One swinging part locks the lower cover of an outdoor meter box. A utility then secures it with one padlock or one wire seal.
- Datum: box centre (x), a level 6 mm below the underside of the box's bottom wall (height), the cover's front face.
- Pivot: a 5 mm rivet shoulder on the cover at x 31.4, height 8. A wave washer gives friction. The part turns flat against the cover's face.
- Hasp: a fixed tongue, 32 wide, centred on x 0, between heights 4 and 6, sticks out through the cover. Its slot is 19 wide, centred on x 0, and runs from 2.75 mm in front of the cover's face to 1.25 behind it.
- The part must drop through this slot, stop on the hasp and be locked below it.
- Padlock shackle 3/8 inch (9.5 mm); it may be pulled down with 200 N.
- Worked by a gloved finger, in rain, for decades.
- 4,000 a year.

Turning about the pivot, the latch has to pass a slot only 19 mm wide. Its nose is therefore an arc of 31.4 mm radius round the pivot, 15.6 mm wide, and keeps about 1.5 mm on each side as it swings through. A straight arm above the nose then lands on the hasp and stops it.

The 10 mm padlock hole ends up below the hasp. With the shackle in it, the nose can't go back through the 4 mm deep slot. The metal on each side of the hole is 2.8 mm wide, so a 200 N pull gives 200/(2 x 2.8 x 1.5) = 24 MPa. A slot of 8.2 x 2.2 mm just under the hasp takes the seal wire.

A tab bent 10 mm forward gives the finger a hold.

Paint would rub off a part that slides on the cover and hasp. So it is bare 1.5 mm stainless steel, blanked from strip, bent and tumbled. The pivot hole is 5.2 mm.

CAD program (FreeCAD, mm):

```python
"""Latch, seen from the front: x right, y up, z forward.

The origin is the pivot's centre on the cover's front face.
The latch is drawn 30 degrees above the position where it stops on the hasp.
"""

import math
import FreeCAD as App
import Part
from FreeCAD import Vector

T, R = 1.5, 1.5  # 16 gauge sheet, inner bend radius
FLOOR = 6
PIVOT_X = 31.4
PIVOT_Z = 8
SHOULDER_D = 5
LATCH_POSE = 30
LATCH_BOSS, LATCH_NOSE, LATCH_TOP, LATCH_TAB = 8, 7.8, 20.5, 10
PADLOCK, SEAL_SLOT = 10, (8.2, 2.2)
UP = Vector(0, 0, 1)


def toward(point, length, angle):
    a = math.radians(angle)
    return point + Vector(length * math.cos(a), length * math.sin(a), 0)


def plate(edges):
    """Sheet on z = 0 inside a closed outline."""
    wire = Part.Wire([e.toShape() for e in edges])
    return Part.Face(wire).extrude(Vector(0, 0, T))


def flange(x, y, length, height):
    """An edge folded up from a plate on z = 0, along x; y is its outer face."""
    bend = y - R - T  # the bend starts here and is centred above it
    s = math.sqrt(0.5)
    p = [
        Vector(x, bend, 0),
        Vector(x, y, R + T),
        Vector(x, y, height),
        Vector(x, y - T, height),
        Vector(x, y - T, R + T),
        Vector(x, bend, T),
    ]
    outer = Vector(x, bend + (R + T) * s, (R + T) * (1 - s))
    inner = Vector(x, bend + R * s, R + T - R * s)
    wire = Part.Wire([e.toShape() for e in (
        Part.Arc(p[0], outer, p[1]),
        Part.LineSegment(p[1], p[2]),
        Part.LineSegment(p[2], p[3]),
        Part.LineSegment(p[3], p[4]),
        Part.Arc(p[4], inner, p[5]),
        Part.LineSegment(p[5], p[0]),
    )])
    return Part.Face(wire).extrude(Vector(length, 0, 0))


pivot = Vector(0, 0, 0)
eye, edge, arm = toward(pivot, PIVOT_X, 178), LATCH_TOP - R - T, FLOOR - PIVOT_Z

# nose: a slot along the swing about the pivot
start, end = 178, 178 - 23
middle = (start + end) / 2
far, near = PIVOT_X + LATCH_NOSE, PIVOT_X - LATCH_NOSE
a, b = toward(pivot, far, start), toward(pivot, far, end)
c, d = toward(pivot, near, end), toward(pivot, near, start)
swing = plate([
    Part.Arc(a, toward(pivot, far, middle), b),
    Part.Arc(b, toward(toward(pivot, PIVOT_X, end), LATCH_NOSE, end - 90), c),
    Part.Arc(c, toward(pivot, near, middle), d),
    Part.Arc(d, toward(eye, LATCH_NOSE, start + 90), a),
])

# boss and arm, drawn level and then turned to the latch's pose
points = [
    Vector(0, LATCH_BOSS, 0),
    Vector(-PIVOT_X, LATCH_BOSS, 0),
    Vector(-PIVOT_X, arm, 0),
    Vector(-10.8, arm, 0),
    Vector(-10.8, -LATCH_BOSS, 0),
    Vector(0, -LATCH_BOSS, 0),
]
body = plate(
    [Part.LineSegment(p, q) for p, q in zip(points, points[1:])]
    + [Part.Arc(points[-1], Vector(LATCH_BOSS, 0, 0), points[0])]
)
body.rotate(pivot, UP, -LATCH_POSE)

seal = Part.makeBox(
    SEAL_SLOT[0], SEAL_SLOT[1], T,
    Vector(-30.6 - SEAL_SLOT[0] / 2, arm - 5 - SEAL_SLOT[1] / 2, 0),
)
seal = seal.makeFillet(0.5, [e for e in seal.Edges if abs(e.Length - T) < 1e-6])
seal.rotate(pivot, UP, -LATCH_POSE)

latch = swing.fuse(body).removeSplitter()
latch = latch.cut(Part.makeBox(80, 20, T, Vector(-60, edge, 0)))
latch = latch.cut(seal)
latch = latch.cut(Part.makeCylinder(PADLOCK / 2, T, eye))
latch = latch.cut(Part.makeCylinder(SHOULDER_D / 2 + 0.1, T))

top = max(latch.Faces, key=lambda f: f.CenterOfMass.y)
length = top.Area / T
tab = flange(top.CenterOfMass.x - length / 2, LATCH_TOP, length, LATCH_TAB)  # finger tab
latch = latch.fuse(tab).removeSplitter()
corners = [
    e for e in latch.Edges
    if abs(e.CenterOfMass.z - LATCH_TAB) < 1e-6 and abs(e.Length - T) < 1e-6
]
result = latch.makeFillet(3, corners)
Part.show(result)
```
